Four of these wheels go into each gear-display wall clock, 120,000 a year. All four mesh with others in a slow ornamental chain. Two also carry a second, purely decorative gear on top, and we want a single piece for both duties.

Take heights from the top of the 7 mm steel washer that it stands on. It turns on a 3 mm steel screw shoulder, 9 mm long where it runs alone and 16 mm in a pair.

It has 23 teeth of module 1.6, 20°, working from 0 to 4.5 mm, against 48 teeth at 57.0 mm centres and 23 at 37.0 mm.

The carried gear's back lies at 7.0 mm. It has a socket 1.5 mm deep and 7.2 mm across, with flats 5.6 mm apart, and is 8.5 mm long overall. Beside one wheel, such a gear passes within 8.2 mm of the axis.

Bronze look, about 2 rpm, no grease, under 0.1 N on a tooth.

The carried gear fixes the hub's height: 7.0 + 1.5 = 8.5 mm, so the hub's end meets the bottom of the socket. That leaves 0.5 mm of end float on the 9 mm shoulder, and also in a pair, where 7.0 + 8.5 = 15.5 mm stands on 16 mm.

Two flats, 5.4 mm apart, turn the upper gear with 0.2 mm of play. They start at 6.8 mm, just below its back, so it stands on the hub's end alone. Wheels that run alone keep the flats unused; this saves a second mould.

The gear is moulded in ABS and painted, with the 3.2 mm bore masked. The load is tiny, and ABS holds paint well. A 2 mm web with six bevelled 5.2 mm holes joins the toothed rim to a 9 mm boss. The 7 mm hub above it stays clear of the gear passing at 8.2 mm. The teeth are 0.1 mm thin for free running and have 0.6° of draft.

CAD program (CadQuery, mm):

```python
"""Small gear."""

from math import acos, cos, degrees, radians, sin, tan
import cadquery as cq

THIN = 2
FINE_DRAFT = 0.6  # on the teeth
MODULE = 1.6
PRESSURE_ANGLE = 20
THINNING = 0.1
SMALL = (23, 10, 5.2, 9)
HOLES, HOLE_BEVEL, GEAR_W, RIM_W, WEB_Z, BOSS_H = 6, 0.4, 4.5, 2.2, 1.5, 5
HUB_D, HUB_H, STACK = 7, 8.5, 7  # the carried gear sits on the flatted hub, one level up
HUB_FLATS = 5.4
SOCKET_PLAY = 0.2
AXLE_D = 3
AXLE_PLAY = 0.2


def polar(r, angle):
    return r * cos(radians(angle)), r * sin(radians(angle))


def level(z):
    return cq.Workplane("XY", origin=(0, 0, z))


def gear_outline(teeth):
    """Full-depth teeth, one on the x axis; each flank is an arc through its involute at the pitch and tip circles.

    Its third point, on the root circle, lies radially below the involute's start.
    """
    pitch_r = MODULE * teeth / 2
    base_r = pitch_r * cos(radians(PRESSURE_ANGLE))

    def involute(r):
        angle = acos(min(1, base_r / r))
        return degrees(tan(angle) - angle)

    half = 90 / teeth - degrees(THINNING / 2 / pitch_r) + involute(pitch_r)
    flank = [(r, half - involute(r)) for r in (pitch_r - 1.25 * MODULE, pitch_r, pitch_r + MODULE)]
    (root_r, root_half), (_, pitch_half), (tip_r, tip_half) = flank
    outline = cq.Workplane("XY").moveTo(*polar(root_r, -root_half))
    for i in range(teeth):
        at, following = 360 * i / teeth, 360 * (i + 1) / teeth
        outline = (
            outline.threePointArc(polar(pitch_r, at - pitch_half), polar(tip_r, at - tip_half))
            .threePointArc(polar(tip_r, at), polar(tip_r, at + tip_half))
            .threePointArc(polar(pitch_r, at + pitch_half), polar(root_r, at + root_half))
            .threePointArc(polar(root_r, (at + following) / 2), polar(root_r, following - root_half))
        )
    face = cq.Face.makeFromWires(outline.close().val())
    roots = [v for v in face.Vertices() if v.Center().Length < pitch_r]
    return face.fillet2D(0.3 * MODULE, roots)


def gear_blank(wheel, rim_r, back_d, boss_h):
    """Toothed rim, a web sunk from both sides, and the boss."""
    teeth, _, _, boss_d = wheel
    rim = cq.Solid.extrudeLinear(gear_outline(teeth), cq.Vector(0, 0, GEAR_W), FINE_DRAFT)
    back = (
        cq.Sketch()
        .polygon([
            (back_d / 2, 0),
            (rim_r, 0),
            (rim_r - 0.2, WEB_Z),
            (back_d / 2 + 0.2, WEB_Z),
            (back_d / 2, 0),
        ])
        .vertices(">Y")
        .fillet(0.5)
    )
    front = (
        cq.Sketch()
        .polygon([
            (0, WEB_Z + THIN),
            (rim_r - 0.2, WEB_Z + THIN),
            (rim_r, GEAR_W),
            (0, GEAR_W),
            (0, WEB_Z + THIN),
        ])
        .vertices("<Y and (not <X)")
        .fillet(0.5)
    )
    blank = cq.Workplane(obj=rim)
    for sunk in (back, front):
        blank = blank.cut(cq.Workplane("XZ").placeSketch(sunk).revolve(360, (0, 0, 0), (0, 1, 0)))
    boss = cq.Solid.makeCone(
        boss_d / 2, boss_d / 2 - 0.2, boss_h - WEB_Z - THIN, pnt=cq.Vector(0, 0, WEB_Z + THIN)
    )
    return blank.union(cq.Workplane(obj=boss)).edges(">Z").fillet(0.6)


def make_gear(wheel, back_d=HUB_D):
    teeth, circle_r, hole_d, _ = wheel
    hub = cq.Solid.makeCone(HUB_D / 2 + 0.05, HUB_D / 2, HUB_H - BOSS_H, pnt=cq.Vector(0, 0, BOSS_H))
    return (
        gear_blank(wheel, MODULE * (teeth / 2 - 1.25) - RIM_W, back_d, BOSS_H)
        .union(cq.Workplane(obj=hub))
        .copyWorkplane(level(HUB_H))
        .pushPoints([(0, 0)])
        .hole(AXLE_D + AXLE_PLAY)
        .copyWorkplane(level(WEB_Z + THIN))
        .polarArray(circle_r, 0, 360, HOLES)
        .cskHole(hole_d, hole_d + 2 * HOLE_BEVEL, 90, THIN)
    )


flats = (
    level(STACK - SOCKET_PLAY)
    .polarArray(HUB_FLATS / 2, -180 / HOLES, 360, 2)
    .box(HUB_D, HUB_D, HUB_H, centered=(False, True, False))
)

result = make_gear(SMALL).cut(flats)
```
